Each wheel of a 45 kg indoor robot turns on its own belt-driven axle. Design that axle. Lengths count from its inner end.

- Pulley: bore 10 mm, from 0 to 21, held by an M4 set screw at 3.5.
- Two bearings, 12 x 28 x 8, at 24 to 32 and 40 to 48. A spacer stands between their outer rings, and the bearing block shuts these in. Their inner rings are tight on the axle and must be held both ways.
- Wheel hub: bore 12 mm, 32 long, starting at 69. It is driven by a 4 x 4 x 16 key and clamped by an M6 screw with a washer.
- The wheel's middle lies at 98 and its radius is 76.
- Worst load: 221 N upward at the wheel, with 63 N sideways at the tread and 4.8 N m of torque.
- Dry rooms; 80 a year.

Bending is greatest in the middle of the outer bearing, 54 mm from the wheel's middle. Bending there is 221 x 54 + 63 x 76 = 16.7 N m, which gives 99 MPa in a 12 mm shaft. Stainless 303 yields at about 240 MPa, turns freely and needs no plating on its fits.

The axle is turned, with diameters that step up from the inner end: 10 for the pulley, 12 for the bearings, then a 16 mm collar from 48 to 69. The collar stops the outer bearing on one side and the hub on the other. A circlip groove at 24 holds the inner bearing. The spacer between the outer rings keeps the two bearings from moving toward each other.

The axle turns under its load, so the stress reverses with every turn and fatigue decides, not yield. At the collar's corner at 48, bending is 221 x 50 + 63 x 76 = 15.8 N m, or 93 MPa. With a radius of 0.2 mm the notch raises this about 1.9 times, to 177 MPa, and turned 303 bears about 200 MPa. The model draws both corners of the collar sharp: they must get this 0.2 mm radius before the axle is made. It clears the bearing's own 0.3 mm corner.

The hub's seat is 31 long, 1 mm less than the hub, so the washer clamps the hub and not the axle's end. The keyway runs from 72 to 88 and the M6 thread ends at 90, clear of it. A flat 1 mm deep takes the pulley's set screw. A centre hole at the inner end supports the bar while it is turned.

The model, in CadQuery:

```python
"""Axle."""

import math
import cadquery as cq

PITCH = {2: 0.4, 2.5: 0.45, 3: 0.5, 4: 0.7, 5: 0.8, 6: 1, 8: 1.25}
CORE = {3: 2.5, 4: 3.3, 5: 4.2, 6: 5, 8: 6.8}  # tap drills
EDGE, CENTRE_HOLE = 0.5, 2.5  # lead-in chamfers, and the depth of a 60 degree centre
AXLE_BEARING_BORE, AXLE_BEARING_W = 12, 8
AXLE_CLIP_GROOVE, AXLE_CLIP_T = 11.5, 1
CLIP_PLAY = 0.1
SEAT_PRESS = 0.01
WHEEL_X = 205
ROLLER_SLANT = 45
SLEEVE_L = 55
TAB_REACH = 10
HUB_HALF = round((SLEEVE_L / 2 + TAB_REACH) * math.sin(math.radians(ROLLER_SLANT)), 1)
SPIGOT_L = 2.5
HUB_FIT_L = 32
KEY_W = 4
KEY_L = 16
KEY_SHAFT_DEPTH = 2.5
BLOCK_X = 129
BLOCK_LIP = 2
BEARING_GAP = 8
BLOCK_SEAT = BLOCK_LIP + 2 * AXLE_BEARING_W + BEARING_GAP
PULLEY_X, PULLEY_HUB_L, PULLEY_FLANGE_T, PULLEY_FACE = 107, 7, 1.5, 11
PULLEY_L = PULLEY_HUB_L + 2 * PULLEY_FLANGE_T + PULLEY_FACE
AXLE_PULLEY_BORE = 10
FLAT = 1  # depth of the flats under the set screws
AXLE_COLLAR_D, AXLE_TAP, AXLE_FLAT_L = 16, 10, 8
KEY_FROM_COLLAR = 3  # the keyway ends short of the end screw's thread
AXLE_GROOVE_Z = BLOCK_X + BLOCK_LIP - PULLEY_X  # the axle's sizes count from its inner end
AXLE_COLLAR_Z = BLOCK_X + BLOCK_SEAT - PULLEY_X
AXLE_HUB_Z = WHEEL_X - HUB_HALF - SPIGOT_L - PULLEY_X
AXLE_L, AXLE_KEY_Z = AXLE_HUB_Z + HUB_FIT_L - 1, AXLE_HUB_Z + KEY_FROM_COLLAR + KEY_L / 2


def tan(degrees):
    return math.tan(math.radians(degrees))


def drilled_depth(thread, depth):
    return depth + 4 * PITCH[thread]


def tapped(z, thread, depth):
    """Blind tapped holes, with the tap drill's run-out under them."""
    top = cq.Workplane("XY", origin=(0, 0, z))
    drill = top.circle(CORE[thread] / 2).extrude(-drilled_depth(thread, depth))
    return top.circle(thread / 2).extrude(-depth).union(drill)


def turned(points):
    """A solid of revolution about z from its half section, as (radius, z)."""
    return cq.Workplane("XZ").polyline(points).close().revolve(360, (0, 0, 0), (0, 1, 0))


def axle_profile():
    pulley, seat, collar = (AXLE_PULLEY_BORE - 0.02) / 2, (AXLE_BEARING_BORE + SEAT_PRESS) / 2, AXLE_COLLAR_D / 2
    hub = (AXLE_BEARING_BORE - 0.02) / 2
    return [(pulley - EDGE, 0), (pulley, EDGE), (pulley, PULLEY_L), (seat - EDGE, PULLEY_L), (seat, PULLEY_L + EDGE), (seat, AXLE_COLLAR_Z), (collar, AXLE_COLLAR_Z),
            (collar, AXLE_HUB_Z), (hub, AXLE_HUB_Z), (hub, AXLE_L - EDGE), (hub - EDGE, AXLE_L)]


def centre_hole(z):
    return [(0, z + CENTRE_HOLE), (CENTRE_HOLE * tan(30), z)]


def clip_groove(groove, t, top):
    """A circlip's groove in a shaft along z, from the bearing's face at top downward."""
    return (
        cq.Workplane("XY", origin=(0, 0, top))
        .circle(groove)
        .circle(groove / 2)
        .extrude(-(t + CLIP_PLAY))
    )


keyway = (
    cq.Workplane("YZ", origin=(AXLE_BEARING_BORE / 2 - KEY_SHAFT_DEPTH, 0, AXLE_KEY_Z))
    .slot2D(KEY_L, KEY_W, 90)
    .extrude(KEY_W)
)
flat = cq.Workplane("XY", origin=(AXLE_PULLEY_BORE / 2 - FLAT, 0, 0)).box(
    FLAT, AXLE_PULLEY_BORE, AXLE_FLAT_L, centered=(False, True, False)
)

result = (
    turned([*centre_hole(0), *axle_profile(), (0, AXLE_L)])
    .cut(clip_groove(AXLE_CLIP_GROOVE, AXLE_CLIP_T, AXLE_GROOVE_Z))
    .cut(tapped(AXLE_L, 6, AXLE_TAP))
    .cut(keyway)
    .cut(flat)
)
```
